Screw cap for a drone's spray tank, opened in wet gloves at every refill. Datum: the cap's face that presses the gasket; up is positive.

- Neck: external thread 88 x 3 mm. Its mouth is at -2.5 mm when tight, 72 mm inside and 83.8 mm outside. The tank's shoulder is at -16.5 mm.
- Gasket: a loose flat ring, 77.4 x 88.2 mm, 3 mm thick, which must stay in the cap.
- Vent: a bought duckbill valve that lets air in while the pumps draw up to 10 L/min. It snaps into a 6 mm hole in a 4 mm wall, under a 12 mm flange.

It gets pesticide, sun and the odd drop on concrete. We need 400 a year, and spares.

Gloved hands need something to turn, so the cap gets a bar across its top, 80 mm long, 13 mm wide and 10 mm high, besides twelve ribs round the skirt.

It is moulded in polypropylene, which resists the chemicals and survives drops. The grade must be black and UV-stabilised, as plain polypropylene turns brittle in the sun. The thread is turned afterwards, so the mould opens straight and needs no unscrewing core. The top is 3 mm thick and the skirt reaches to -16 mm, 0.5 mm clear of the tank. The skirt's inside traps the gasket's edge.

The vent sits 24 mm off centre, beside the bar, on a boss 1 mm high that makes up the 4 mm wall its valve needs.

The bar is hollow from below, to avoid a thick lump that would sink as it cools. That hollow is 75 mm long and ends 1.2 mm inside the gasket's bore, so the seal is backed all round. This is what limits the bar's length. A bar of 88 mm, with the same walls, would have a hollow of 83 mm, and at each end an 8.5 mm wide slot would run about 3 mm over the gasket. Gasket and neck meet over a width of 3.2 mm, and barely 0.4 mm of it would still be pressed there: the cap could leak pesticide. The seal still needs a leak test.

The model, in FreeCAD:

```python
"""Filler cap."""

import math

import FreeCAD as App
import Part
from FreeCAD import Vector

NECK_D = 88
FILLER_D, FILLER_H, FILLER_WALL, FILLER_RIBS, GRIP = 102, 19, 3, 12, (80, 13, 10)
VENT_AT, VENT_D, FILLER_RING = -24, 6, (78, 82, 0.6)  # a raised ring near the cap's rim: inside, outside, height
Z = Vector(0, 0, 1)


def turned(profile):
    """Solid turned about Z from the (diameter, z) corners of its half section."""
    points = [Vector(d / 2, 0, z) for d, z in profile]
    return Part.Face(Part.makePolygon(points + points[:1])).revolve(Vector(), Z, 360)


def ring(bore, d, z0, z1):
    outside = Part.makeCylinder(d / 2, z1 - z0, Vector(0, 0, z0))
    return outside.cut(Part.makeCylinder(bore / 2, z1 - z0, Vector(0, 0, z0)))


def rectangle(width, length, radius, z):
    """Rectangular wire centred on Z, with rounded corners if radius is not 0."""
    x, y = width / 2, length / 2
    if not radius:
        return Part.makePolygon([Vector(-x, -y, z), Vector(x, -y, z), Vector(x, y, z), Vector(-x, y, z), Vector(-x, -y, z)])
    u, v = x - radius, y - radius
    return Part.Wire([
        Part.makeLine(Vector(-u, -y, z), Vector(u, -y, z)),
        Part.makeCircle(radius, Vector(u, -v, z), Z, 270, 360),
        Part.makeLine(Vector(x, -v, z), Vector(x, v, z)),
        Part.makeCircle(radius, Vector(u, v, z), Z, 0, 90),
        Part.makeLine(Vector(u, y, z), Vector(-u, y, z)),
        Part.makeCircle(radius, Vector(-u, v, z), Z, 90, 180),
        Part.makeLine(Vector(-x, v, z), Vector(-x, -v, z)),
        Part.makeCircle(radius, Vector(-u, -v, z), Z, 180, 270),
    ])


def tapered(width, length, radius, z, height, taper):
    """Rectangular block whose sides lean inwards by taper degrees."""
    inset = height * math.tan(math.radians(taper))
    bottom = rectangle(width, length, radius, z)
    top = rectangle(width - 2 * inset, length - 2 * inset, radius - inset if radius else 0, z + height)
    return Part.makeLoft([bottom, top], True, True)


FILLER_SKIRT = FILLER_WALL - FILLER_H  # the cap's origin is the face that presses the gasket

cap = turned([(0, 0), (NECK_D, 0), (NECK_D, FILLER_SKIRT + 3), (FILLER_D - 5, FILLER_SKIRT + 2), (FILLER_D - 4.5, FILLER_SKIRT), (FILLER_D + 1, FILLER_SKIRT), (FILLER_D, FILLER_SKIRT + 5),
              (NECK_D + 7, FILLER_SKIRT + 6), (NECK_D + 6, FILLER_WALL - 1), (NECK_D + 3, FILLER_WALL), (0, FILLER_WALL)])

rib = tapered(4.4, 3, 0, FILLER_SKIRT + 4, FILLER_H - 6, 2).translated(Vector(NECK_D / 2 + 4.2, 0, 0))
ribs = [rib.rotated(Vector(), Z, (i + 0.5) * 360 / FILLER_RIBS) for i in range(FILLER_RIBS)]
rim = ring(*FILLER_RING[:2], FILLER_WALL, FILLER_WALL + FILLER_RING[2])

# hollow grip bar; the hollow must end inside the gasket's bore
grip = tapered(GRIP[1], GRIP[0], 3, FILLER_WALL, GRIP[2], 6)
hollow = tapered(GRIP[1] - 4.5, GRIP[0] - 5, 2, 0, GRIP[2] + 0.5, 6)

bosses = [Part.makeCone(13, 12, 1, Vector(x, 0, FILLER_WALL)) for x in (VENT_AT, -VENT_AT)]
vent = Part.makeCylinder(VENT_D / 2, 3 * FILLER_WALL, Vector(VENT_AT, 0, -FILLER_WALL / 2))

cap = cap.multiFuse(ribs + [rim, grip] + bosses).removeSplitter()
cap = cap.cut(hollow).cut(vent).removeSplitter()

result = cap
Part.show(result)
```
